Two of these go on every generator, so we need 100,000 a year. The machine weighs 57 kg with fuel and is pulled by hand over yards, wet grass and 20 mm door sills; each wheel may carry 280 N. It may also stand for months in one place.

The wheel is moulded in glass-filled nylon. Measured from its inner edge along the axle, the rim has a flange 107 mm across and 2.5 thick, then a seat that tapers from 101 to 100.3 mm across and ends at 39 mm. The axle's centre must be 69 mm above the ground. The wheel well's roof is 74 mm above the axle, and its wall stands 8 mm inside the rim's inner edge. The tyre must not creep round or off the rim.

A solid tyre cannot go flat in store, and 280 N is little for it. I use natural rubber, 18.5 mm thick over the seat, which gives the 69 mm radius and leaves 5 mm under the well's roof.

The rubber is vulcanised onto the wheel, which stands in the mould; glass-filled nylon bears the curing heat. Natural rubber does not stick to nylon by itself, so the seat and the flange's outer faces are first roughened, degreased and coated with a bonding agent made for the two. The bond stops creep, and the rim's flange backs the tyre on the inner side.

It is 40 mm wide. The tread crowns by 0.4 mm at the middle, where the mould parts, and the shoulders have 6 mm radii. Twenty-six notches on each side, staggered, grip wet ground. They start 2 mm from the middle and run out to the edge, growing from 3.2 to about 4.3 mm wide. Each mould half therefore pulls off along the axle without slides.

The model, in CadQuery:

```python
"""Tyre."""

import cadquery as cq

AXLE = (238, 69)
WHEEL_W = 40
RIM_R = 50.5
TREADS = 26

r, half = AXLE[1], WHEEL_W / 2

tread = (
    cq.Workplane("XZ")
    .polyline([
        (RIM_R + 3, 0),
        (r - 0.4, 0),
        (r, half),
        (r - 0.4, WHEEL_W),
        (RIM_R - 0.35, WHEEL_W),
        (RIM_R - 0.35, 39),
        (RIM_R, 2.5),
        (RIM_R + 3, 2.5),
    ])
    .close()
    .revolve(360, (0, 0), (0, 1))
)
# the two shoulders, next in radius to the crown
tread = tread.edges(cq.selectors.RadiusNthSelector(-2)).fillet(6)

# grooves widen towards the side walls, staggered from one side to the other
for start, z in ((0, (half + 2, WHEEL_W + 1)), (180 / TREADS, (half - 2, -1))):
    groove = (
        cq.Workplane("XY", origin=(0, 0, z[0]))
        .rect(4.2, 3.2)
        .workplane(offset=z[1] - z[0])
        .rect(4.2 + 2 * 0.6, 3.2 + 2 * 0.6)
        .loft(ruled=True)
        .val()
    )
    grooves = (
        cq.Workplane("XY")
        .polarArray(r - 0.1, start, 360, TREADS)
        .eachpoint(lambda loc: groove.moved(loc))
    )
    tread = tread.cut(grooves)

result = tread
```
